- Two of these cradle the robot's main electronics housing from below; a strap over the top clamps it.
- Datum: the housing's axis, which lies level.
- Housing: anodised aluminium, 280 across, about 60 kg. Its surface must not be scratched or touch steel.
- Bed: two painted steel rails, each 40 wide, with their middles 160 either side of the axis and their tops 150 below it. An M10 bolt comes up through the middle of each.
- Strap: its two M10 screws come down 160 either side of the axis, and it ends 1 above the axis.
- Always wet with seawater.
- Four a year.

The housing must be held without metal touching metal, so the saddle is acetal, which doesn't corrode and keeps the aluminium apart from the steel rails.

It is a block 360 wide, to the rails' outer edges, and 25 thick, with a half-round seat for the 280 mm tube. Under the tube 10 mm remain. The top stops 1 mm below the axis. With the strap's own 1 mm, that leaves a 2 mm gap, so the screws close on the tube and not on each other.

Plastic threads are weak, so the strap's M10 threads are made for 30 mm of engagement and those for the rail bolts for 25 mm. Both sit on the same lines, one from above and one from below, with about 15 mm of material toward the seat and toward the outer edge at the top. The outline is milled from 25 mm plate, since acetal this thick melts and burns under a laser and gives off formaldehyde. The holes are drilled and tapped in a jig.

The part in CadQuery (millimetres):

```python
"""Main saddle."""

from math import ceil
import cadquery as cq

LEFT = (0, 1, 0)
RIGHT = (0, -1, 0)


def pair(size, middle=0):
    return middle + size, middle - size


PITCH = {3: 0.5, 4: 0.7, 5: 0.8, 6: 1, 8: 1.25, 10: 1.5, 12: 1.75, 16: 2, 20: 2.5}
KEEL_Y = 160
SADDLE_T, SADDLE_GAP = 25, 2
d = 280
seat_h = 150
saddle_half = 180
foot_bolt = KEEL_Y
ear_bolt = 160
saddle_screw = 10


def drill(points, y, out, d, depth):
    """Holes from points on a face that looks along out."""
    face = cq.Plane(origin=(0, y, SADDLE_T / 2), xDir=(1, 0, 0), normal=out)
    return cq.Workplane(face).pushPoints(points).circle(d / 2).extrude(-depth)


def tap(points, y, out, size, engaged):
    """Blind threads for screws that go in so far: the tap runs 1.5 pitches further, the drill two more."""
    thread = ceil(engaged + 1.5 * PITCH[size])
    core = round(size - PITCH[size] + 0.01, 1)
    return drill(points, y, out, size, thread).union(drill(points, y, out, core, thread + 2 * PITCH[size]))


top = -SADDLE_GAP / 2

lower = (
    cq.Workplane("XY", origin=(0, -seat_h, 0))
    .box(2 * saddle_half, seat_h + top, SADDLE_T, centered=(True, False, False))
    .cut(cq.Workplane("XY").circle(d / 2).extrude(SADDLE_T))
    .cut(tap([(x, 0) for x in pair(ear_bolt)], top, LEFT, saddle_screw, 3 * saddle_screw))
    .cut(tap([(x, 0) for x in pair(foot_bolt)], -seat_h, RIGHT, saddle_screw, 3 * saddle_screw - 5))
)

result = lower
```
